- A mechanic turns a sewing machine's main shaft by hand with this piece, to set the needle and to free jams.
- It sits on the motor's rear shaft end: 12 mm in diameter, standing 28 mm out of the motor cover's rear face (the datum). A flat 1 mm deep runs along its last 26 mm.
- Turning the needle through thick work takes 2 N m. The hand should need no more than 70 N.
- It spins openly at 2,700 rpm while the machine sews, so nothing on it may catch a sleeve.
- It must come off with a hand tool when the cover is removed.
- Yearly need: 200.

2 N m at 70 N needs a radius of at least 29 mm. I take 35 mm, which brings the force down to 57 N.

The wheel is turned from acetal bar. It weighs under 90 g, so it adds little to the motor's tail, and it is smooth and warm to the hand. There is no crank handle or spoke: the rim is plain and round, with bevelled edges, because it spins in the open.

The rim doesn't start at the cover. A hub of 30 mm, 11 mm long, comes first and leaves room for fingertips behind the rim. It also holds the M5 set screw, 6 mm from its end, which bears on the flat. A key reaches it from the side, and the wheel then pulls off.

The length of 26 mm matches the flat, and the bore has 0.05 mm of play. The thread in plastic is the weak point, so the screw must be tightened gently.

The model, in CadQuery:

```python
"""Hand wheel. Z = 0 is the hub's end, 2 mm clear of the motor cover's rear face; Z points away from the motor."""

import cadquery as cq

FLAT = 1
HAND_WHEEL_SIZE, SERVO_TAIL = (70, 26), 12


def turned(*steps):
    """Revolves a profile of (diameter, z) corners about Z."""
    return cq.Workplane("XZ").polyline([(d / 2, z) for d, z in steps]).close().revolve(360, (0, 0), (0, 1))


HAND_WHEEL_SCREW = (0, SERVO_TAIL / 2 - FLAT + 8, 6)

d, length = HAND_WHEEL_SIZE
wheel = turned((SERVO_TAIL + 0.05, 0), (29, 0), (30, 0.5), (30, 11), (d - 4, 11), (d, 13), (d, length - 3), (d - 6, length), (SERVO_TAIL + 0.05, length))

x, y, z = HAND_WHEEL_SCREW
screw_hole = cq.Workplane("XZ", origin=(x, y + 1 + FLAT, z)).circle(5 / 2).extrude(10)

result = wheel.cut(screw_hole)
```
